Design the belly of a 600 kg field robot. It carries the battery and joins the four wheel corners. Two a year, outdoors in mud.

Datum: ground under the robot's middle; x right, y forward, z up.
- Battery: 300 x 640 x 230 mm, 74 kg, standing at z 275. Four M8 from below at x ±120, y ±280.
- Struts to the wheels lie inside, leaning outward 15°, outer faces at x ±160 at z 275.
- End plates close it at y ±618, up to z 400. Cross walls have their outer faces at y ±440. Between cross wall and end plate, where the struts stand, an 8 mm plate with its top at z 400 is welded to struts, sides and both walls.
- Decks lie at z 600: M6 at x ±232, five from y -420 to -107 and five from 157 to 420. The arm's saddle: M8 at x ±232, y -73 and 123.
- Controller brackets: upright face at x -210, M8 at y -65 and 275, z 490 and 560.

On two opposite wheels it is twisted by 1.7 kN m. Water must drain.

The twist decides the form. Open at the top, a thin trough gives way; with the decks screwed on it is a tube of about 0.129 m². Then 1.7 kN m / (2 x 0.129 m²) is 6.6 N/mm, only 2.2 MPa in 3 mm sheet. Beyond the cross walls the 8 mm plates close a smaller tube, of about 0.044 m²: there it is 19.3 N/mm, or 6.4 MPa, still little.

So I cut one blank of 3 mm S235 and fold it six times. The sides follow the struts' 15° up to z 450, so strut and sheet can be welded along their length. Above that they stand upright, which gives the brackets their face. The rim turns outward to x ±245 under the decks, leaving the mouth clear for the battery, which has about 10 mm on each side at the floor.

The floor runs the full 1,236 mm between the end plates. Above z 400 the sides taper to ±440 at the rim, where the cross walls close the bay. Seven 12 mm holes drain the floor, including the pockets outside the cross walls. It is powder coated after welding.

The part in CadQuery (millimetres):

```python
"""Tub."""

import math
import cadquery as cq

CLEAR = {3: 3.4, 4: 4.5, 5: 5.5, 6: 6.6, 8: 9, 10: 11, 12: 13.5}


def grid(dx, dy, x=0, y=0):
    return [(x + a * dx / 2, y + b * dy / 2) for a in (-1, 1) for b in (-1, 1)]


def tan(degrees):
    return math.tan(math.radians(degrees))


TUB_Z, TUB_T, TUB_HALF, TUB_END, LEAN, KNEE_Z, END_TOP, DECK_Z, DECK_HALF, BAY = 272, 3, 162.5, 618, 15, 450, 400, 600, 245, 440
DECK_SCREW_X, REAR_DECK, FRONT_DECK = 232, (-470, -87), (137, BAY)
DECK_SCREWS = 5
TUB_DRAINS = [(0, y) for y in (-490, 0, 490)] + grid(280, 830)
BATTERY_BOLTS = grid(240, 560)
CRADLE_YS = (-65, 275)
CRADLE_BOLT_ZS = (490, 560)
KNEE_END = 545  # half the tub's length at the knee
BEND_R = 4


def tub_x(z):
    """Half the width of the tub's sloping sides."""
    return TUB_HALF + (z - TUB_Z) * tan(LEAN)


TUB_SIDE = tub_x(KNEE_Z)
ARM_Y = 25
SADDLE_BOLTS = [(s * DECK_SCREW_X, ARM_Y + y) for s in (-1, 1) for y in (-98, 98)]


def directions(lean):
    """Along a leg that leans outwards from upright, and through its thickness."""
    s, c = math.sin(math.radians(lean)), math.cos(math.radians(lean))
    return cq.Vector(s, 0, c), cq.Vector(-c, 0, s)


def leg(x, z, lean, edges):
    """A flat leg from (x, z). edges: distance along the leg and half its length there."""
    way, left = directions(lean)
    points = edges + [(s, -y) for s, y in reversed(edges)]
    return cq.Workplane(cq.Plane((x, 0, z), way, left)).polyline(points).close().extrude(TUB_T)


def bend(x, z, lean, half_length, radius, turn):
    """A bend that starts at (x, z), its axis at radius through the thickness."""
    way, left = directions(lean)
    return (
        cq.Workplane(cq.Plane((x, 0, z), left, way))
        .center(TUB_T / 2, 0)
        .rect(TUB_T, 2 * half_length)
        .revolve(abs(turn), (radius - TUB_T / 2, 0), (radius - TUB_T / 2, math.copysign(1, turn)))
    )


def deck_bolts(ys):
    """The screws along a deck's two sides."""
    first, last = max(ys[0], -BAY) + 20, ys[1] - 20
    return [(s * DECK_SCREW_X, first + (last - first) * k / (DECK_SCREWS - 1)) for s in (-1, 1) for k in range(DECK_SCREWS)]


def bores(d, points, plane, origin):
    return cq.Workplane(plane, origin=origin).pushPoints(points).circle(d / 2).extrude(TUB_T)


outer_r = BEND_R + TUB_T
floor_back = outer_r * tan((90 - LEAN) / 2)
knee_back = outer_r * tan(LEAN / 2)
slope = math.cos(math.radians(LEAN))
deck_under = DECK_Z - TUB_T

# One half, from the middle of the floor out to the deck
half = (
    leg(0, TUB_Z, 90, [(0, TUB_END), (TUB_HALF - floor_back, TUB_END)])
    .union(bend(TUB_HALF - floor_back, TUB_Z, 90, TUB_END, outer_r, 90 - LEAN))
    .union(leg(TUB_HALF, TUB_Z, LEAN, [
        (floor_back, TUB_END),
        ((END_TOP - TUB_Z) / slope, TUB_END),
        ((KNEE_Z - TUB_Z) / slope - knee_back, KNEE_END),
    ]))
    .union(bend(
        TUB_SIDE - knee_back * math.sin(math.radians(LEAN)), KNEE_Z - knee_back * slope,
        LEAN, KNEE_END, outer_r, LEAN,
    ))
    .union(leg(TUB_SIDE, KNEE_Z, 0, [(knee_back, KNEE_END), (deck_under - BEND_R - KNEE_Z, BAY)]))
    .union(bend(TUB_SIDE, deck_under - BEND_R, 0, BAY, -BEND_R, -90))
    .union(leg(TUB_SIDE, deck_under, 90, [(BEND_R, BAY), (DECK_HALF - TUB_SIDE, BAY)]))
)

cradle_screws = [(y, z) for y in CRADLE_YS for z in CRADLE_BOLT_ZS]
tub = (
    half.union(half.mirror("YZ"))
    .cut(bores(CLEAR[6], deck_bolts(REAR_DECK) + deck_bolts(FRONT_DECK), "XY", (0, 0, deck_under)))
    .cut(bores(CLEAR[8], SADDLE_BOLTS, "XY", (0, 0, deck_under)))
    .cut(bores(CLEAR[8], BATTERY_BOLTS, "XY", (0, 0, TUB_Z)))
    .cut(bores(CLEAR[8], cradle_screws, "YZ", (-TUB_SIDE, 0, 0)))
    .cut(bores(12, TUB_DRAINS, "XY", (0, 0, TUB_Z)))
)

result = tub
```
